- Turns 185° to tip a robot's tray through a rod, and signals both end positions. One per robot, 150 a year.
- Datum: the shaft axis, and the crank's back plane at x 0; x away from the rod, y across, z up.
- Shaft: 12 mm, ends at x −11.5, with a 4 x 4 x 10 mm key that stands 1.5 mm out of it. 15 N m peak.
- Rod: M8 pin at 38 mm radius; the rod's ball is 8 mm wide and centred on x −22.
- At rest the pin hangs 14.7° from straight down, toward −y. It then rises through −y.
- Switches: 8 mm across, at y ±44, z 0, facing the crank from x 1, range 2 mm. The +y one must see the crank only at rest, the −y one only at full tilt.
- Stop: a 13 mm round head at y 37.5, z 13.1 halts the crank at rest.

The key decides the steel. At 15 N m it pushes with 15,000 / 6 = 2,500 N on a face 1.5 mm high and 6 mm long between its round ends, which is 278 MPa. Mild steel yields at 235 MPa, so the crank is C45, which normalised holds to 305 MPa. It is milled in three set-ups, the third for the set screw's hole, then broached and blackened.

The hub is 28 mm across and 12 mm thick. An M5 set screw presses on the key. The arm is 16 mm wide, and its end stands 6 mm proud to meet the rod's ball at x −18. Less the relief described below, it is 13 mm thick there, which takes the M8 pin's thread.

A flag, 10 mm wide and 107° from the arm, reaches the switches' radius. It faces one switch at rest and the other after 185°, and its edge lands on the stop.

The arm's end also sweeps past the −y switch at mid stroke. Its back is milled away by 5 mm, so it passes at 6 mm, three times the range, and is not seen.

The part in CadQuery (millimetres):

```python
"""Crank, drawn about the shaft axis with its back plane at z 0.

z runs toward the rod, which is the datum's -x. The arm lies along -x here, so at rest
this x points up, leaning 14.7 degrees toward the datum's +y.
"""

from math import asin, degrees, hypot
import cadquery as cq

FAR = 600  # longer than anything that is cut
BREAK = 0.3
REST_LEAN = 1.5
SHAFT_D = 12
KEY_W = 4
KEYWAY_TOP = 7.8
LEVER = 105
THROW = 38
PARK = 5  # the crank parks so far past its lower dead centre, against a stop, and locks the tray down
CRANK_T = 12
CRANK_HUB = 14
CRANK_BOSS = 8
CRANK_PAD = 6
FLAG_W = 10
SENSOR_R = 44
CRANK_RELIEF = 5  # the end of the crank's arm passes a switch too, and stands back to three times its range
TILT = 2 * degrees(asin(THROW / LEVER))
PUSH_LEAN = TILT / 2 - REST_LEAN  # the rod lies on this line at both dead centres
FLAG_TURN = 90 - PUSH_LEAN + PARK / 2
PAD_FROM = THROW - CRANK_BOSS


def crank_blank(height):
    hub = cq.Workplane("XY").circle(CRANK_HUB).extrude(height)
    arm = (
        cq.Workplane("XY")
        .center(-THROW / 2, 0)
        .slot2D(THROW + 2 * CRANK_BOSS, 2 * CRANK_BOSS)
        .extrude(height)
    )
    # the flag that the two switches see; it parks on the crank stop
    flag = (
        cq.Workplane("XY")
        .center(SENSOR_R / 2, 0)
        .slot2D(SENSOR_R + FLAG_W, FLAG_W)
        .extrude(height)
        .rotate((0, 0, 0), (0, 0, 1), FLAG_TURN)
    )
    return (
        hub.union(arm)
        .union(flag)
        .edges("|Z")
        .filter(lambda e: abs(hypot(e.Center().x, e.Center().y) - CRANK_HUB) < 0.01 and abs(e.Center().y) > 1)
        .fillet(7)
    )


above_hub = cq.Workplane("XY").box(FAR, FAR, CRANK_PAD, centered=(False, True, False)).translate((-PAD_FROM, 0, CRANK_T))
relief = cq.Workplane("XY").box(FAR, FAR, CRANK_RELIEF, centered=(False, True, False)).translate((-PAD_FROM - FAR, 0, 0))
shaft_hole = cq.Workplane("XY").circle(SHAFT_D / 2).extrude(CRANK_T + CRANK_PAD)
rod_hole = cq.Workplane("XY").center(-THROW, 0).circle(8 / 2).extrude(CRANK_T + CRANK_PAD)
keyway = cq.Workplane("XY").box(KEYWAY_TOP, KEY_W, CRANK_T, centered=(False, True, False))
screw_hole = cq.Workplane("YZ").center(0, CRANK_T / 2).circle(5 / 2).extrude(CRANK_HUB)

result = (
    crank_blank(CRANK_T + CRANK_PAD)
    .cut(above_hub)
    .cut(relief)
    .cut(shaft_hole)
    .cut(rod_hole)
    .edges("%CIRCLE")
    .filter(lambda e: abs(2 * e.radius() - SHAFT_D) < 0.001)
    .chamfer(BREAK)
    .cut(keyway)
    .cut(screw_hole)
)
```
